- Outer shell of a replaceable flask heater. It holds a bowl of soft wool and carries a 60 N flask.
- Heights are from the bench, radii from the flask's axis, angles anticlockwise from the front. The flask's centre is at height 186 mm.
- Wool: outer radius 133.6 mm about the flask's centre, put in from above. The wool, with its cloth hem, ends at height 191.
- Three supports at ±60° and 180°, with flat seats at 45°. Rivets, 3.2 mm, at radius 85.8, height 81, and radius 78, height 73.
- A rim ring with six 3.2 mm rivets at height 185.6, every 60° from 10°.
- Grommets for 14 mm holes: at -85°, height 115, and at 165°, height 104.
- About 140 °C. Spilled liquid must run out, away from the wiring.
- 1,500 a year.

A round, open-mouthed shell at this volume is work for spinning, from a disc of soft 1050 aluminium. At 0.8 mm it is light, and it spreads the heat evenly to the air outside.

A plain hemisphere would fit the wool, but flat seats would rock on it. So the upper part follows a sphere of 134 mm inside radius, then runs into a 45° cone and a flat bottom, all touching that same sphere. The wool is still supported at each of them, and each support touches the cone along a straight line, with both its rivets on it. The edges of its seat, 16 mm wide, stand 0.3 mm off, but three riveted supports cannot rock. A 50 mm blend joins cone and bottom, which suits the spinning roller.

An 8 mm hole in the middle of the bottom drains spills, with both grommets more than 40 mm above it. The same hole locates the disc for spinning. The wall runs straight at the top, so the ring's rivets have a near-cylindrical band to grip. Rivet holes are 3.3 mm, drilled in a jig after spinning.

The part in build123d (millimetres):

```python
"""Cartridge cover. A spill leaves by the drain, far from all wiring."""

from math import cos, radians, sin, tan
from build123d import *

SKIRT_R = 157.5
CROWN_Z = 203
PAD_ANGLES = (-60, 60, 180)
RIM_Z = 44
RIVET_HOLE = 3.3
BOWL_Z = 186
MESH_T = 0.6
CLOTH_T = 1
BED_BLEND = 4
TURN_STEP, ZONE_SPLIT, ZONE_GAP = 2.5, 58, 3  # degrees from the bottom
BULB_TURNS, BULB_GAP = 2, 3  # these set the level of the grommet at 165 degrees
COVER_R, COVER_T, COVER_CONE, COVER_BLEND, DRAIN_D = 134, 0.8, 45, 50, 8  # inside
RING_T = 0.6
RIVET_LUGS = 6
RING_RIVET_DROP = 6
RING_TURN = 10
LEG_T = 1.2
LEG_KNEE_R = 139
LEG_Z = RIM_Z + 0.3
LEG_RIVETS = ((0, -12), (0, -23))
LEAD_ANGLE = -85
PROBE_ANGLE = 165
GROMMET_HOLE = 14


def slope(angle):
    return tan(radians(angle))


def facing(angle, r, z, lean):
    """A place on a wall that leans in by lean: x across, y up the wall, z out of it."""
    return Rot(0, 0, angle) * Pos(0, -r, z) * Rot(90 - lean, 0, 0)


def on_bowl(r, angle):
    """Radius and height on a sphere about the flask's centre, angle from the bottom."""
    return r * sin(radians(angle)), BOWL_Z - r * cos(radians(angle))


BED_TOP = BOWL_Z + BED_BLEND
BULB_LEVEL = ZONE_SPLIT - (ZONE_GAP + BULB_GAP) / 2 - (BULB_TURNS - 1) * TURN_STEP
COVER_TOP, COVER_Z, COVER_FLAT = BED_TOP + CLOTH_T, BOWL_Z - COVER_R, COVER_R * slope(COVER_CONE / 2)
HEM_R, RING_Z = COVER_R + COVER_T + MESH_T, COVER_TOP + MESH_T
CONE = facing(0, COVER_FLAT, COVER_Z, COVER_CONE - 90) * Pos(0, 0, COVER_T)
RING_RIVETS = [facing(RING_TURN + k * 360 / RIVET_LUGS, HEM_R + RING_T, RING_Z - RING_RIVET_DROP, 0) for k in range(RIVET_LUGS)]
LEG_KNEE = facing(0, LEG_KNEE_R, LEG_Z + LEG_T / 2, COVER_CONE)
LEG_HEAD = CONE * Pos(0, Plane(CONE).to_local_coords(LEG_KNEE.position).Y)
LEG_RIVET_PLACES = [Rot(0, 0, a) * LEG_HEAD * Pos(*spot, LEG_T) for a in PAD_ANGLES for spot in LEG_RIVETS]
LEAD_EXIT, PROBE_EXIT = EXITS = [facing(a, *on_bowl(COVER_R + COVER_T, level), level - 90)
                                 for a, level in ((LEAD_ANGLE, ZONE_SPLIT), (PROBE_ANGLE, BULB_LEVEL))]
COVER_HOLES = [(RIVET_HOLE, LEG_RIVET_PLACES + RING_RIVETS), (GROMMET_HOLE, EXITS)]


def mirrored(half):
    """A closed outline from its right half."""
    return half + [(-x, y) for x, y in reversed(half) if x]


def cover_section(grow):
    """Half section of the room inside the cover, grown outward: a bowl that ends in a cone and a flat sump."""
    knee = BOWL_Z - COVER_FLAT
    with BuildSketch(mode=Mode.PRIVATE) as room:
        Polygon(*mirrored([(COVER_FLAT, COVER_Z), (COVER_R, knee), (COVER_R, CROWN_Z)]), align=None)
        for z, blend in ((COVER_Z, COVER_BLEND), (knee, COVER_R)):
            fillet(room.vertices().filter_by_position(Axis.Y, z - 0.1, z + 0.1), blend)
        offset(amount=grow)
        Rectangle(SKIRT_R, COVER_TOP, align=Align.MIN, mode=Mode.INTERSECT)
    return room.sketch


with BuildPart() as cover:
    with BuildSketch(Plane.XZ):
        add(cover_section(COVER_T))
        add(cover_section(0), mode=Mode.SUBTRACT)
    revolve(axis=Axis.Z)
    Hole(DRAIN_D / 2)
    for d, places in COVER_HOLES:
        with Locations(*places):
            Hole(d / 2, 4)

result = cover.part
```
